Design the fixed fin of a small aircraft; it carries everything at the tail. Datum: centre of the boom's rear end.

- Boom: carbon tube, 21 mm outside and 19.5 inside at its end, widening to 24 over 580 mm, with a notch on top 3.1 wide and 8 deep, and an 8 mm hole for the leads, also on top, 70 mm ahead of the datum.
- Tailplane: pivots 27 mm behind the datum in two flanged bushes, 4.5 mm outside, flanges 0.75 thick; its fork is 13 mm wide inside.
- Rudder: 180 mm high, starting 27 mm up, nose radius 3.9, on a 2 mm pin 6 mm ahead.
- Two servos, 30 x 10 x 30 mm, centred 2.5 mm to port. Shafts 52 mm ahead: one up at 94 mm height, one down at 29. Lug screws 62 and 26 mm ahead, at heights 79 and 44.
- Compass, 18 x 5 x 18 mm, away from the servos.

Pushrods pull up to 38 N; a landing loads the pivot with 40 N. Leads arrive inside the boom. Servos must be replaceable. Sixty a year.

So many seats in one thin hollow body suit sintered nylon. The skin is about 0.9 mm, because weight this far aft upsets the balance.

The fin sits on the boom for about 150 mm and is bonded there. A 19.3 mm spigot plugs the tube's end for 24 mm, and a key in the notch sets the fin upright. Behind it a tongue 11 mm wide carries the bushes in one reamed bore. With both flanges it is 12.5 mm, leaving 0.25 mm a side in the fork.

The servos reach 7.5 mm to port, beyond the skin beside them, so they stand behind a raised hatch seat at 7.8 mm. Their screws enter posts on 1.6 mm ribs, which run from a web to the wall ahead of the rudder and so carry the pushrod forces into the skin.

The compass has a pocket 153 mm up. An 8 mm hole admits the leads from the boom. Small holes in the web and the upper floor let the powder out.

The part in CadQuery (millimetres):

```python
"""Fin, in the aircraft's coordinates: x aft, y to starboard, z up. The datum, the centre of the boom's rear end, lies at x = 1046, y = 0, z = 33."""

import math
import cadquery as cq

AFT = (1, 0, 0)
FORE = (-1, 0, 0)
STARBOARD = (0, 1, 0)
UP = (0, 0, 1)
DOWN = (0, 0, -1)
SIDES = (-1, 1)
GLUE = 0.1  # bond line
BOOM_Z = 33
BOOM_X, BOOM_END, BOOM_D, BOOM_END_D, BOOM_WALL = 466, 1046, 24, 21, 0.75
BOOM_NOTCH = (8, 3)
BOOM_LEAD_X = 976
BOOM_LEAD_D = 8
FIN_SPIGOT = 24
RUDDER_X, RUDDER_Z, RUDDER_NOSE, RUDDER_GAP, FIN_TE, FIN_WALL = 1040, (60, 240), 3.9, 0.5, 1073, 0.85
FIN_ROWS = [(40, 882, 14), (47, 901, 14.6), (60, 916, 15), (93, 932, 14.5), (145, 947, 13), (196, 963, 11.5), (238, 976, 10), (250, 984, 8), (255, 999, 5.5)]  # z, leading edge, thickness
HATCH_X = (976, 1032)
HATCH_Z = (52, 144)
HATCH_Y = -7.8
HATCH_SCREWS = [(1012, 139.5), (1022, 56.5)]
SERVO_X, SERVO_Y, RUDDER_SERVO_Z, TAIL_SERVO_Z, SERVO_HIGH, SERVO_LUGS, SERVO_LUG = 994, -2.5, 127, 62, 30, (-10, 26), 1.5
FIN_WEB_X, FIN_RIB_Z, SERVO_RIB, COMPASS_X, COMPASS_Z, COMPASS = 970, 190, 1.6, 993, 186, (18, 5, 18)
PIVOT_X = 1073
TONGUE_HALF = 5.5
BUSH_D = 4.5
HINGE_PIN = (50, 253)
ROCKER_NOSE = 12
FIN_END = PIVOT_X + ROCKER_NOSE


def block(x0, x1, y0, y1, z0, z1):
    centre = ((x0 + x1) / 2, (y0 + y1) / 2, (z0 + z1) / 2)
    return cq.Workplane("XY", origin=centre).box(abs(x1 - x0), abs(y1 - y0), abs(z1 - z0))


def boss(at, way, d, length):
    return cq.Workplane(obj=cq.Solid.makeCylinder(d / 2, length, cq.Vector(at), cq.Vector(way)))


def side_plane(y):
    """A sketch plane at y whose axes are x and z; it extrudes to port."""
    return cq.Workplane("XZ", origin=(0, y, 0))


def pins(points, y, d, length):
    """Cylinders at points (x, z), from y to starboard."""
    return side_plane(y).pushPoints(points).circle(d / 2).extrude(-length)


def eased(rows):
    """The rows, and one more between each two, on curves that never overshoot them."""
    rates = [[v - u for u, v in zip(a, b)] for a, b in zip(rows, rows[1:])]
    slopes = [rates[0], *([2 * p * q / (p + q) if p * q > 0 else 0 for p, q in zip(a, b)] for a, b in zip(rates, rates[1:])), rates[-1]]
    out = [rows[0]]
    for k in range(len(rows) - 1):
        out += [[(a + b) / 2 + (p - q) / 8 for a, b, p, q in zip(rows[k], rows[k + 1], slopes[k], slopes[k + 1])], rows[k + 1]]
    return out


def even_foil(at, chord, thick, edge):
    """A symmetric aerofoil from the point at along x, with a trailing edge that is edge thick."""
    shape = [(0, 0), (0.01, 0.22), (0.05, 0.48), (0.13, 0.74), (0.26, 0.94), (0.42, 1), (0.6, 0.88), (0.8, 0.52), (1, 0)]
    sides = [
        cq.Edge.makeSpline(
            [cq.Vector(s * chord, side * (h * (thick - edge * s) + edge * s) / 2, 0) for s, h in shape],
            tangents=[cq.Vector(0, side * 1.1 * thick, 0), cq.Vector(2 * chord, -side * 2.8 * (thick - edge), 0)],
            parameters=[math.sqrt(s) for s, _ in shape],
            scale=False,
        )
        for side in SIDES
    ]
    tail = cq.Edge.makeLine(sides[0].endPoint(), sides[1].endPoint())
    return cq.Wire.assembleEdges([sides[0], tail, sides[1]]).moved(cq.Location(cq.Vector(at)))


def fin_body(inset):
    """Fin and rudder as one."""
    return cq.Solid.makeLoft([even_foil((lead + 3 * inset, 0, z - inset), FIN_TE - lead - 7 * inset, thick - 2.1 * inset, 1.7 - 1.2 * inset) for z, lead, thick in eased(FIN_ROWS)])


def hatch(inset, depth):
    (front, rear), (low, high) = HATCH_X, HATCH_Z
    return (
        block(front + inset, rear - inset, HATCH_Y, HATCH_Y + depth, low + inset, high - inset)
        .edges("|Y and (>X or <Z)")
        .fillet(6 - inset)
        .edges("|Y and <X and >Z")
        .fillet(16 - inset)
    )


SERVO_SCREWS = [(SERVO_X + x, z) for x in SERVO_LUGS for z in (RUDDER_SERVO_Z - SERVO_HIGH / 2, TAIL_SERVO_Z + SERVO_HIGH / 2)]


def boom_body(grow):
    return cq.Solid.makeCone(BOOM_D / 2 + grow, BOOM_END_D / 2 + grow, BOOM_END - BOOM_X, cq.Vector(BOOM_X, 0, BOOM_Z), cq.Vector(AFT))


r, spigot, start, lug_face = BOOM_END_D / 2, BOOM_END_D / 2 - BOOM_WALL - GLUE, BOOM_END - FIN_SPIGOT, SERVO_Y + SERVO_LUG / 2

end = (
    cq.Workplane("XZ", origin=(0, 0, BOOM_Z))
    .moveTo(PIVOT_X + r, 0)
    .threePointArc((PIVOT_X + r * math.sqrt(0.5), -r * math.sqrt(0.5)), (PIVOT_X, -r))
    .lineTo(BOOM_END, -r)
    .lineTo(BOOM_END, -spigot)
    .lineTo(start + 1, -spigot)
    .lineTo(start, 0.6 - spigot)
    .lineTo(start, 0)
    .close()
    .revolve(360, (0, 0, 0), (1, 0, 0))
)
for side in SIDES:  # the end is a tongue in the tailplane's fork
    end = end.cut(block(PIVOT_X - 22, FIN_END, side * TONGUE_HALF, side * BOOM_D, 0, 60))
end = end.union(block(BOOM_END - BOOM_NOTCH[0] + 0.5, BOOM_END + 1, -BOOM_NOTCH[1] / 2, BOOM_NOTCH[1] / 2, BOOM_Z, BOOM_Z + r + 1))  # key

# the servos' posts stand on ribs that run from a web to the spar wall
ribs = (
    side_plane(lug_face)
    .pushPoints([((FIN_WEB_X + RUDDER_X) / 2, z) for z in sorted({z for _, z in SERVO_SCREWS})])
    .rect(RUDDER_X - FIN_WEB_X, SERVO_RIB)
    .extrude(lug_face - 20)
    .cut(block(SERVO_X + SERVO_LUGS[0] + 2.5, SERVO_X + SERVO_LUGS[1] - 2.5, -20, SERVO_Y + 5.2, 0, FIN_RIB_Z))
    .union(pins(SERVO_SCREWS, lug_face, 5.5, 15))
    .union(block(RUDDER_X - RUDDER_NOSE - 1.6, FIN_END, -20, 20, 0, 300))
    .union(block(FIN_WEB_X - FIN_WALL, FIN_WEB_X, -20, 20, 0, FIN_RIB_Z))
    .union(block(FIN_ROWS[0][1], FIN_END, -20, 20, FIN_RIB_Z, FIN_RIB_Z + FIN_WALL))
    .union(block(COMPASS_X - COMPASS[0] / 2 - 1.3, COMPASS_X + COMPASS[0] / 2 + 1.3, -20, 20, COMPASS_Z, FIN_RIB_Z + 2))
    .cut(block(COMPASS_X - COMPASS[0] / 2 - GLUE, COMPASS_X + COMPASS[0] / 2 + GLUE, -COMPASS[1] / 2 - GLUE, COMPASS[1] / 2 + GLUE, COMPASS_Z, FIN_RIB_Z + 2))
    .cut(boss((1018, 0, FIN_RIB_Z - 1), UP, 6, 3))  # let the powder out
)
for z in (55, 150):
    ribs = ribs.cut(boss((FIN_WEB_X + 1, 0, z), FORE, 6, 3))

posts = pins(HATCH_SCREWS, HATCH_Y, 5.5, 20)

holes = (
    hatch(3.5, 4.5)
    .cut(posts)
    .union(boss((start - 1, 0, BOOM_Z), AFT, 2 * spigot - 2.6, FIN_SPIGOT + 4))
    .union(boss((BOOM_END + 2, 0, BOOM_Z), DOWN, 1.5, BOOM_D))  # drains the tail
    .union(boss((BOOM_LEAD_X, 0, BOOM_Z), UP, BOOM_LEAD_D, r + 3))
    .union(block(RUDDER_X - RUDDER_NOSE - RUDDER_GAP, FIN_END, -20, 20, RUDDER_Z[0] - RUDDER_GAP, RUDDER_Z[1] + RUDDER_GAP))
    .union(boss((RUDDER_X, 0, HINGE_PIN[0]), UP, 2 + 2 * GLUE, 220))
    .union(boss((PIVOT_X, -10, BOOM_Z), STARBOARD, BUSH_D, 20))
    .union(pins(SERVO_SCREWS, SERVO_Y, 1.7, 6.5))
    .union(pins(HATCH_SCREWS, HATCH_Y, 1.7, 7))
)

room = cq.Workplane(obj=fin_body(FIN_WALL)).cut(boom_body(GLUE + FIN_WALL)).cut(ribs).cut(posts)

fin = (
    cq.Workplane(obj=fin_body(0))
    .cut(boom_body(GLUE))
    .union(end)
    .union(hatch(0, 5))
    .cut(room)
    .cut(holes)
)

result = fin
```
